Everything in a wafer machine's cabinet stands on this part. Datum: x to the rear, y across, in mm.

Below: four rubber feet with M5 studs at (-102.75, -136.4), (212.25, -136.4), (-98.25, 136.4), (216.75, 136.4).

Above, with threads in their undersides: posts, M6, (-82, ±70); wall, M4, (160.5, ±48 and ±112), located by 4 mm dowels at (160.5, ±32); ribs, M4, (209.5, ±112); power supply, M3, x -43.5 and 73.5, y 66.5 and 143.5, where screws may enter only 2 mm.

With M4 holes: shell, from below, x -100, 40, 180, y ±156; motor, x 93, 133, y ±38; driver (-76, 0), (36, 0); rail (-135, 0), (-91, 0); earths (150, 141), (120, 124), (120, 157). Circuit board, M3: x -58, 5, 68, y -151, -65.

Room: x -147.8 to 229.5, y ±166.8. Bending before the wall: 41 N m. 40 yearly.

Many flat patterns in one plane, and a light machine: that suits an aluminium 6061-T6 tooling plate, cut out and drilled on the router. It measures 375.5 x 330 mm, with 4 mm corners. At the sides this leaves 1.8 mm to the shell, and its rear edge meets the rear cover.

The plate is 8 mm thick, and the M5 studs find 8 mm of thread. An M3 x 10 countersunk screw would enter the power supply by 2 mm, which is all that is allowed. But such a screw may be 0.29 mm over length, and deeper than 2 mm it can touch live parts. So the supply's four screws are M3 x 6 cap screws, in counterbores 3.6 mm deep that leave 4.4 mm of plate, held to ±0.1 mm. They enter by 1.6 mm, or three turns of thread, and one that is 0.24 mm over length by 1.94 mm at most. At the row of wall screws, with their countersinks taken out, 41 N m gives about 13 MPa.

Posts, wall, ribs and supply are screwed from below, with sunk heads that leave the underside flat. The feet and the shell screw into the plate's threads from below, the rest from above. The dowel holes are 0.02 mm under size, so the pins press in and the wall locates on them.

The part in build123d (millimetres):

```python
"""Base plate."""

import math
from build123d import *

PITCH = {2: 0.4, 3: 0.5, 4: 0.7, 5: 0.8, 6: 1, 8: 1}  # M8 is the sensors' fine thread
CLEARANCE = {2: 2.4, 3: 3.4, 4: 4.5, 5: 5.5, 6: 6.6}
COUNTERBORE = {3: 6, 4: 7.5}
FIT = 0.02  # a dowel's or bearing's hole is finished this much under to press, or over to slip
PLATE = 8  # the aluminium tooling plate of the structure
COVER = 1.5
STAND_X = 138
MESH_PITCH = 9
MESH_COUNT = (54, 40)
MESH_ROW = MESH_PITCH * math.sin(math.radians(60))
FOOT_COLUMNS, FOOT_ROWS = (0, 35), (2, 37)  # the feet stand over these holes of the stand's perforated top (MESH), and are screwed down through them
FRONT_X, FACE_X, REAR_X = -149, 155, 231  # cabinet's front, column's and head's face, rear of cabinet and column
BASE_FRONT, BASE_W = FRONT_X + 3, 330
BASE_REAR = REAR_X - COVER
SHELL_SCREWS_X, SHELL_SCREWS_Y = (-100, 40, 180), 156
POSTS = [(-82, -70), (-82, 70)]
BULKHEAD_X = FACE_X + COVER
RIB_X = BULKHEAD_X + PLATE
RIB_Y = 112
RIB_FOOT_SCREW = 45
BULKHEAD_SCREWS_Y, BULKHEAD_DOWELS_Y = (-112, -48, 48, 112), (-32, 32)
SCREW_X = 197
BELT_PITCH = 3
LIFT_TEETH = 24
LIFT_BELT_TEETH = 80
MOTOR_X = SCREW_X - (LIFT_BELT_TEETH - LIFT_TEETH) * BELT_PITCH / 2
MOTOR_SPACERS = [(x, y) for x in (-20, 20) for y in (-38, 38)]
SUPPLY_AT = (15, 105)
SUPPLY_SCREWS = [(x, y) for x in (-58.5, 58.5) for y in (-38.5, 38.5)]
SUPPLY_SCREW_SUNK = 3.6  # leaves 4.4 +-0.1 of plate: an M3 x 6 cap screw enters the supply by 1.6; deeper than 2 it can touch live parts
DRIVER_AT = (-20, 0)
DRIVER_SCREWS = [(-56, 0), (56, 0)]
RELAY_AT = (-113, 0)
DIN_SCREWS = [(-22, 0), (22, 0)]
EARTHS_AT = [(150, 141), (120, 124), (120, 157)]  # the inlet's, the rear cover's and the shell's lead; the anodising is masked here
BOARD_AT = (5, -108)
BOARD_SCREWS = [(x, y) for x in (-63, 0, 63) for y in (-43, 43)]
UP = (0, 0, 1)
DOWN = (0, 0, -1)
REAR = (1, 0, 0)
FAR = (0, 1, 0)
SIDES = (-1, 1)


def at(x, y, z, way=UP, x_dir=None):
    """A place whose z axis points the given way."""
    return Plane((x, y, z), x_dir=x_dir or (FAR if abs(way[0]) > 0.9 else REAR), z_dir=way).location


def shifted(points, by):
    return [(x + by[0], y + by[1]) for x, y in points]


def facing(way, points, z=None):
    """Places for holes whose mouths face this way."""
    return Locations(*[at(*(p if z is None else (*p, z)), way) for p in points])


def span(x0, x1, y0, y1, radius=0, mode=Mode.ADD):
    """A rectangle of the current sketch, given by its sides."""
    with Locations(((x0 + x1) / 2, (y0 + y1) / 2)):
        if radius:
            RectangleRounded(abs(x1 - x0), abs(y1 - y0), radius, mode=mode)
        else:
            Rectangle(abs(x1 - x0), abs(y1 - y0), mode=mode)


def turned(*profile):
    """A body of revolution about z from its (radius, z) corners."""
    with BuildPart() as body:
        with BuildSketch(Plane.XZ):
            Polygon(*profile, align=None)
        revolve(axis=Axis.Z)
    return body.part


def countersunk(m):
    CounterSinkHole(CLEARANCE[m] / 2, 1.12 * m, counter_sink_angle=90)


def counterbored(m, depth):
    CounterBoreHole(CLEARANCE[m] / 2, COUNTERBORE[m] / 2, depth)


def tapped(m, depth=None, spare=3):
    """A thread at its major diameter: through, or blind and drilled spare pitches deeper."""
    if depth is None:
        Hole(m / 2)
    else:
        core, drilled = (m - PITCH[m]) / 2, depth + spare * PITCH[m]
        add(turned((0, 0), (m / 2, 0), (m / 2, -depth), (core, -depth), (core, -drilled), (0, -drilled - 0.6 * core)), mode=Mode.SUBTRACT)


def mesh_holes():
    columns, rows = MESH_COUNT
    return [((i - (columns - 1) / 2 + (j % 2 - 0.5) / 2) * MESH_PITCH, (j - (rows - 1) / 2) * MESH_ROW) for j in range(rows) for i in range(columns)]


def foot_places():
    return shifted([mesh_holes()[j * MESH_COUNT[0] + i] for i in FOOT_COLUMNS for j in FOOT_ROWS], (STAND_X, 0))


with BuildPart() as base:
    with BuildSketch():
        span(BASE_FRONT, BASE_REAR, -BASE_W / 2, BASE_W / 2, 4)
    extrude(amount=PLATE)
    with Locations(*foot_places()):
        tapped(5)
    with Locations(*[(x, s * SHELL_SCREWS_Y) for x in SHELL_SCREWS_X for s in SIDES], *shifted(MOTOR_SPACERS, (MOTOR_X, 0)),
                   *shifted(DRIVER_SCREWS, DRIVER_AT), *shifted(DIN_SCREWS, RELAY_AT), *EARTHS_AT):
        tapped(4)
    with Locations(*shifted(BOARD_SCREWS, BOARD_AT)):
        tapped(3)
    with Locations(*[(BULKHEAD_X + PLATE / 2, y) for y in BULKHEAD_DOWELS_Y]):
        Hole((4 - FIT) / 2)
    with facing(DOWN, POSTS, 0):
        countersunk(6)
    with facing(DOWN, [(BULKHEAD_X + PLATE / 2, y) for y in BULKHEAD_SCREWS_Y] + [(RIB_X + RIB_FOOT_SCREW, s * RIB_Y) for s in SIDES], 0):
        countersunk(4)
    with facing(DOWN, shifted(SUPPLY_SCREWS, SUPPLY_AT), 0):
        counterbored(3, SUPPLY_SCREW_SUNK)

result = base.part
```
